All cables of an underwater vehicle enter its electronics hull through one end plug. It must take eighteen M10 fittings, each with a 14 mm hexagon outside and a 14 mm nut inside; their stems are 25 mm long. Depth 200 m, so 2 MPa.

Datum is the tube's axis, y up. The tube is 114.3 mm outside, with a 106.4 mm seal bore 14.5 mm deep and a 15° lead-in 2.6 mm long. Seals: two O-rings, 100 × 2.5 mm. Two M5 tie rods pass at x ±63. Inside, a bar that carries the electronics lies on your face at x ±30, y 0 to −6.35, with M3 screws at x ±24, y −3.2, reaching 6 mm in.

Room outside the tube: 140 mm wide, 130 mm high. It must come out without prying on the seals. Sea water, anodised aluminium fittings, stainless rods. Build rate is 100 a year.

Eighteen hexagons set the layout. Rows of 4, 5, 5 and 4 at 20 mm pitch leave about 4 mm between nut corners. The two middle rows are 27 mm apart, so the electronics' bar fits between the nuts.

The plug is turned from 6061-T6 and hard anodised. It is 20 mm thick. As a freely supported plate it would see 19 MPa; the ports leave 48% of the metal between them, so 39 MPa. The outermost ports stay 2 mm clear of the seal grooves' roots.

The spigot is 106.3 mm across. Its grooves are 3.3 mm wide with a 102.3 mm root, which stretches the rings by 2.3% and squeezes them by 18%. Both lie beyond the tube's lead-in.

The 6 mm flange is 138 mm across with flats above and below, which leaves two ears for the rods and for fingers. Two M3 threads at 55.1 mm radius take screws that push on the tube's end and jack the plug out.

The model, in FreeCAD:

```python
"""Electronics cap."""

import math
import FreeCAD as App
import Part
from FreeCAD import Vector

M5_CLEAR = 5.5
HULL_D = 114.3
LAND = 106.4
ROD_R = 63
FLANGE_D = 138
CAP_FLANGE = 6
CAP_L = 20
GROOVE_DEPTH = 2.05
GROOVE_W = 3.3
GROOVES_Z = (-9.5, -14.5)
JACK_OUT, JACK_ANGLES = 1.9, (30, 210)  # two M3 screws in these threads bear on the tube's end and jack a cap off
PORT_D = 10.2
PORT_PITCH, PORT_ROWS = 20, (29, 12, -15, -32)
TRAY_NECK = 30
TRAY_FOOT = (2 * TRAY_NECK, 19.05, 6.35)
FOOT_BOLT_X = 24
PITCH = {2.5: 0.45, 3: 0.5, 4: 0.7, 5: 0.8, 6: 1, 8: 1.25, 10: 1.5}
SIGNS = (-1, 1)


def polar(r, angle):
    return r * math.cos(math.radians(angle)), r * math.sin(math.radians(angle))


def lathe(profile):
    """Revolves a closed (radius, z) profile about Z."""
    points = [Vector(r, 0, z) for r, z in profile]
    face = Part.Face(Part.makePolygon(points + points[:1]))
    return face.revolve(Vector(0, 0, 0), Vector(0, 0, 1), 360)


def core_of(d, depth):
    """Diameter and full depth of the drill that makes a blind tapped hole."""
    return round(d - PITCH[d] + 0.01, 1), depth + 2 * PITCH[d]


def through_hole(x, y, d, plate):
    return Part.makeCylinder(d / 2, plate + 2, Vector(x, y, -plate - 1))


def tapped_hole(d, depth):
    core_d, core_depth = core_of(d, depth)
    return lathe([(0, -0.6), (d / 2, -0.6), (d / 2, depth), (core_d / 2, depth),
                  (core_d / 2, core_depth), (0, core_depth + 0.3 * core_d)])


RIM = 0.5
spigot_r = LAND / 2 - 0.05
groove_r = LAND / 2 - GROOVE_DEPTH
flange_flat = HULL_D / 2 + 0.75
flange_r = FLANGE_D / 2

cap = lathe([
    (0, 0),
    (flange_r - RIM, 0),
    (flange_r, -RIM),
    (flange_r, RIM - CAP_FLANGE),
    (flange_r - RIM, -CAP_FLANGE),
    (spigot_r, -CAP_FLANGE),
    (spigot_r, 1 - CAP_L),
    (spigot_r - RIM, -CAP_L),
    (0, -CAP_L),
])
cap = cap.common(Part.makeBox(2 * HULL_D, 2 * flange_flat, CAP_L + 2,
                              Vector(-HULL_D, -flange_flat, -CAP_L - 1)))

grooves = [lathe([(groove_r, z), (HULL_D, z), (HULL_D, z - GROOVE_W), (groove_r, z - GROOVE_W)])
           for z in GROOVES_Z]
cap = cap.cut(grooves)

holes = []
for y, count in zip(PORT_ROWS, (4, 5, 5, 4)):
    for k in range(count):
        holes.append(through_hole((k - (count - 1) / 2) * PORT_PITCH, y, PORT_D, CAP_L))
for s in SIGNS:
    holes.append(tapped_hole(3, 9).translated(Vector(s * FOOT_BOLT_X, -TRAY_FOOT[2] / 2, -CAP_L)))
    holes.append(through_hole(s * ROD_R, 0, M5_CLEAR, CAP_FLANGE))
for a in JACK_ANGLES:
    holes.append(through_hole(*polar(LAND / 2 + JACK_OUT, a), 3, CAP_FLANGE))
cap = cap.cut(holes)

result = cap
Part.show(result)
```
